This part closes a small servo's gear train and holds the shaft's outer bearing. Datum: middle of the case, z = 0 at the seam, x toward the cable end.

- Seam outline 40.5 x 20.2 mm; mounting face at z 12.5.
- The case below has a locating lip, 38.38 x 18.08 mm and 0.5 high, which steps round each of the four screws at a radius of 2.06 mm.
- Bearing 6 x 10 x 3 at x 10.25, z 9.2 to 12.2, loaded with 113 N sideways. The 5.9 mm shaft leaves through a 14 mm bracket opening.
- Two 1.5 mm pins at x -0.75 and -9.75 end at z 11.3 and need steadying.
- Wheels: 17.3 mm across at x 10.25, up to z 5.25; 14.6 mm at x -0.75, z 5.7 to 8.9, floating 0.15. The 5.1 mm pinion that drives the smaller one turns on the pin at x -9.75; it too ends at z 8.9 and must be held down.
- Four 2 mm screws at x ±17.9, y ±7.8; their 3.4 x 1.2 mm heads stay below the face.
- Bracket pilots, 1.6 mm and 5 deep: x -14, -10.9, -7.8 at y ±7.25, and x -18, y 0.
- 100,000 a year.

Every seat opens along the shaft, so a two-plate mould parted at the rim forms the cover in PA6-GF30, with 0.6 degrees of draft on the walls. The bearing seat, the pin bores and bosses and the floors under the notches are straight, over 3 mm at most.

The bearing ends only 0.3 mm below the mounting face. A ring 13 mm across and 0.7 high raises the skin over its outer ring to 1 mm and fits the bracket's opening. The seat is 9.96 mm, so the outer ring is pressed in. The load of 113 N on 10 x 3 mm is under 4 MPa.

Side walls of 1 mm leave 18.2 mm inside, about 0.4 mm each side of the large wheel. The pins slide into 1.51 mm bores. The boss at x -9.75 ends in a collar 2.8 mm across, which the smaller wheel's tips pass with 0.3 mm to spare.

Corner notches 2.1 mm deep sink the screw heads 0.9 mm. Pads under the roof leave 1 mm of plastic below the blind bracket holes.

The model, in CadQuery:

```python
"""Gear cover."""

import math
import cadquery as cq

LENGTH, WIDTH = 40.5, 20.2
COVER_H = 12.5
CORNER, CORNER_R, RIM_CHAMFER, RIM_CHAMFER_H = 0.9, 1, 0.7, 1.1
DRAFT = 0.6
OUTPUT_X = LENGTH / 2 - 10
RING_D, RING_H, RING_BORE = 13, 0.7, 6.3
NOTCH, NOTCH_R, NOTCH_DEPTH, NOTCH_BLEND = 4.6, 2.4, 2.1, 0.25
SCREW_X, SCREW_Y = 17.9, 7.8
BRACKET_X, BRACKET_PITCH, BRACKET_Y, BRACKET_END_X, BRACKET_D = -10.9, 3.1, 7.25, -18, 1.6
DIMPLE_XS, DIMPLE_D, DIMPLE_DEPTH, PIP_D = (-1.4, -14.8), 3, 0.3, 1
COVER_WALL = 1
WALL = 1.3
LEAD_IN = 0.3
ROOM_R, ROOT_R = 0.6, 0.3  # upright inside corners, and the edge where walls and screw posts meet the roof
POST_R = 2
SCREW_CLEAR = 2.2
BRACKET_DEPTH = 5
PUSH_FIT = 0.01
BEARING_GRIP = 0.04
STAGE_2 = (0.3, 11, 49, 2, 0.04)
STAGE_3 = (0.45, 9, 31, 3.2, 0.045)
STAGE_4 = (0.55, 10, 30, 5.8, 0.04)
SHIFT = 0.25
GAP, END_PLAY = 0.3, 0.15  # room between pieces that pass each other, and along the axes
PIN_D = 1.5
PIN_BOSS_D = 3.2
PIN_COVER, PIN_ROOM = 1.2, 0.1  # from the pins' tops to the face, and to the floors of their seats
BEARING_D = 10
BEARING_W = 3
RELIEF_D = 8.6


def centres(stage):
    module, pinion, wheel = stage[:3]
    return module * (pinion + wheel) / 2


def wheel_tip(stage):
    return stage[0] * (stage[2] / 2 + 1 - SHIFT)


CENTRE_X = OUTPUT_X - centres(STAGE_4)
SHORT_X = CENTRE_X - centres(STAGE_2)
ROOF_Z = COVER_H - WALL
UPPER_BEARING_Z = COVER_H + RING_H - COVER_WALL - BEARING_W
WHEEL_3_Z = UPPER_BEARING_Z - GAP - STAGE_3[3]
GEAR_3_TOP = WHEEL_3_Z + STAGE_3[3]
PIN_BOSS_Z = GEAR_3_TOP + END_PLAY
PIN_TOP = COVER_H - PIN_COVER
SCREW_SPOTS = [(sx * SCREW_X, sy * SCREW_Y) for sx in (-1, 1) for sy in (-1, 1)]
BRACKET_SPOTS = [(BRACKET_X + k * BRACKET_PITCH, s * BRACKET_Y) for k in (-1, 0, 1) for s in (-1, 1)] + [(BRACKET_END_X, 0)]
SLOPE = math.tan(math.radians(DRAFT))


def cylinder(x, z, diameter, height):
    """An upright cylinder on the cover's centre line, standing on level z."""
    return cq.Workplane(origin=(x, 0, z)).circle(diameter / 2).extrude(height)


def cone(x, y, z, r0, r1, height):
    """An upright cone from radius r0 at level z to radius r1 at its top."""
    return cq.Solid.makeCone(r0, r1, height, cq.Vector(x, y, z), cq.Vector(0, 0, 1))


def case_outline():
    """The plan of the case at a seam."""
    return (
        cq.Sketch()
        .rect(LENGTH, WIDTH)
        .vertices()
        .chamfer(CORNER)
        .reset()
        .vertices()
        .fillet(CORNER_R)
        .reset()
    )


def case_room(wall, post=POST_R, corner=ROOM_R):
    """The plan of the room inside the walls and the four screw posts."""
    return (
        cq.Sketch()
        .rect(LENGTH - 2 * wall, WIDTH - 2 * wall)
        .rarray(2 * (SCREW_X + post), 2 * (SCREW_Y + post), 2, 2)
        .rect(4 * post, 4 * post, mode="s")
        .reset()
        .vertices("not (>X or <X or >Y or <Y)")
        .fillet(post)
        .reset()
        .vertices(">X or <X or >Y or <Y")
        .fillet(corner)
        .reset()
    )


def screw_way(z0, z1):
    """A case screw's clearance hole, formed by two tapered pins that meet in the middle."""
    waist, end = SCREW_CLEAR / 2, SCREW_CLEAR / 2 + (z1 - z0) / 2 * SLOPE
    return (
        cq.Workplane("XZ")
        .polyline([(0, z0), (end, z0), (waist, (z0 + z1) / 2), (end, z1), (0, z1)])
        .close()
        .revolve(360, (0, 0, 0), (0, 1, 0))
    )


def mouth(x, y, z, diameter, size=LEAD_IN):
    """The lead-in of a hole that opens downward at level z."""
    return cone(x, y, z, diameter / 2 + size, diameter / 2 - size / 2, 1.5 * size)


# Drafted case with a chamfered rim
cover = (
    cq.Workplane()
    .placeSketch(case_outline())
    .extrude(COVER_H - RIM_CHAMFER_H, taper=DRAFT)
    .faces(">Z")
    .wires()
    .toPending()
    .extrude(RIM_CHAMFER_H, taper=math.degrees(math.atan(RIM_CHAMFER / RIM_CHAMFER_H + SLOPE)))
)
ring_top = RING_D / 2 - RING_H * math.tan(math.radians(5))
cover = cover.union(cone(OUTPUT_X, 0, COVER_H, RING_D / 2, ring_top, RING_H))
cover = cover.faces(">Z").edges().fillet(0.25)

# The room inside, rounded where its walls meet the roof
room = (
    cq.Workplane()
    .placeSketch(case_room(COVER_WALL))
    .extrude(ROOF_Z, taper=DRAFT)
    .faces(">Z")
    .edges()
    .fillet(ROOT_R)
)
cover = cover.cut(room)

# Floors under the corner notches and the ring, and solid pads round the blind bracket holes
floor_depth = NOTCH_DEPTH + COVER_WALL - WALL
floors = (
    cq.Workplane(origin=(0, 0, ROOF_Z))
    .rarray(LENGTH, WIDTH, 2, 2)
    .rect(2 * (NOTCH + COVER_WALL), 2 * (NOTCH + COVER_WALL))
    .extrude(-floor_depth)
    .edges("|Z")
    .fillet(NOTCH_R + COVER_WALL)
    .intersect(cq.Workplane().rect(LENGTH - 2 * COVER_WALL, WIDTH - 2 * COVER_WALL).extrude(COVER_H))
)
cover = cover.union(floors).union(cylinder(OUTPUT_X, COVER_H - floor_depth, RING_D, floor_depth - WALL))

pad_depth = BRACKET_DEPTH + COVER_WALL - WALL
side_pads = (
    cq.Sketch()
    .push([(BRACKET_X - BRACKET_PITCH, s * (BRACKET_Y + BRACKET_D)) for s in (-1, 1)])
    .rect(4 * BRACKET_PITCH + 2 * BRACKET_D, 4 * BRACKET_D)
    .reset()
    .vertices()
    .fillet(BRACKET_D)
    .reset()
)
end_pad = (
    cq.Workplane(origin=(BRACKET_END_X - BRACKET_D, 0, ROOF_Z))
    .slot2D(4 * BRACKET_D, 2 * BRACKET_D)
    .extrude(-pad_depth, taper=DRAFT)
)
pads = (
    cq.Workplane(origin=(0, 0, ROOF_Z))
    .placeSketch(side_pads)
    .extrude(-pad_depth, taper=DRAFT)
    .union(end_pad)
    .intersect(cq.Workplane().rect(LENGTH - 1.6 * COVER_WALL, WIDTH - 1.6 * COVER_WALL).extrude(COVER_H))
)
cover = cover.union(pads)

# Seat of the upper bearing and bosses for the gear pins
cover = (
    cover.union(cylinder(OUTPUT_X, UPPER_BEARING_Z, BEARING_D + 2 * COVER_WALL, ROOF_Z - UPPER_BEARING_Z))
    .cut(cylinder(OUTPUT_X, UPPER_BEARING_Z, BEARING_D - BEARING_GRIP, BEARING_W))
    .cut(cylinder(OUTPUT_X, UPPER_BEARING_Z, RELIEF_D, BEARING_W + END_PLAY))
    .cut(cylinder(OUTPUT_X, UPPER_BEARING_Z, RING_BORE, COVER_H))
    .cut(mouth(OUTPUT_X, 0, UPPER_BEARING_Z, BEARING_D))
)
for x in (CENTRE_X, SHORT_X):
    cover = (
        cover.union(cylinder(x, PIN_BOSS_Z, PIN_BOSS_D + 2 * LEAD_IN, ROOF_Z - PIN_BOSS_Z))
        .cut(cylinder(x, PIN_BOSS_Z, PIN_D + PUSH_FIT, PIN_TOP + PIN_ROOM - PIN_BOSS_Z))
        .cut(mouth(x, 0, PIN_BOSS_Z, PIN_D))
    )

# The short pin's boss ends in a narrow collar, so that the tips of the third wheel pass clear of it
step = (
    cq.Workplane(origin=(SHORT_X, 0, PIN_BOSS_Z))
    .circle(PIN_BOSS_D)
    .circle(centres(STAGE_3) - wheel_tip(STAGE_3) - GAP)
    .extrude(GAP)
)
cover = cover.cut(step)

# Corner notches, screw holes, bracket holes and dimples
notches = (
    cq.Sketch()
    .rarray(LENGTH, WIDTH, 2, 2)
    .rect(2 * NOTCH, 2 * NOTCH)
    .reset()
    .vertices()
    .fillet(NOTCH_R)
    .reset()
)
cover = cover.cut(cq.Workplane(origin=(0, 0, COVER_H)).placeSketch(notches).extrude(-NOTCH_DEPTH, taper=2))
cover = (
    cover.edges()
    .filter(
        lambda e: abs(e.Center().z - COVER_H) < 0.01
        and abs(e.Center().x) > LENGTH / 2 - NOTCH - 0.01
        and abs(e.Center().y) > WIDTH / 2 - NOTCH - 0.01
    )
    .fillet(NOTCH_BLEND)
)
for x, y in SCREW_SPOTS:
    cover = cover.cut(screw_way(0, COVER_H - NOTCH_DEPTH).translate((x, y, 0)))
for x, y in BRACKET_SPOTS:
    cover = cover.cut(
        cone(x, y, COVER_H - BRACKET_DEPTH, BRACKET_D / 2 - BRACKET_DEPTH * SLOPE, BRACKET_D / 2, BRACKET_DEPTH)
    )
for x in DIMPLE_XS:
    cover = cover.cut(
        cone(x, 0, COVER_H - DIMPLE_DEPTH, DIMPLE_D / 2 - 2 * DIMPLE_DEPTH, DIMPLE_D / 2, DIMPLE_DEPTH)
    ).union(cylinder(x, COVER_H - DIMPLE_DEPTH, PIP_D, DIMPLE_DEPTH / 2))

result = cover
```
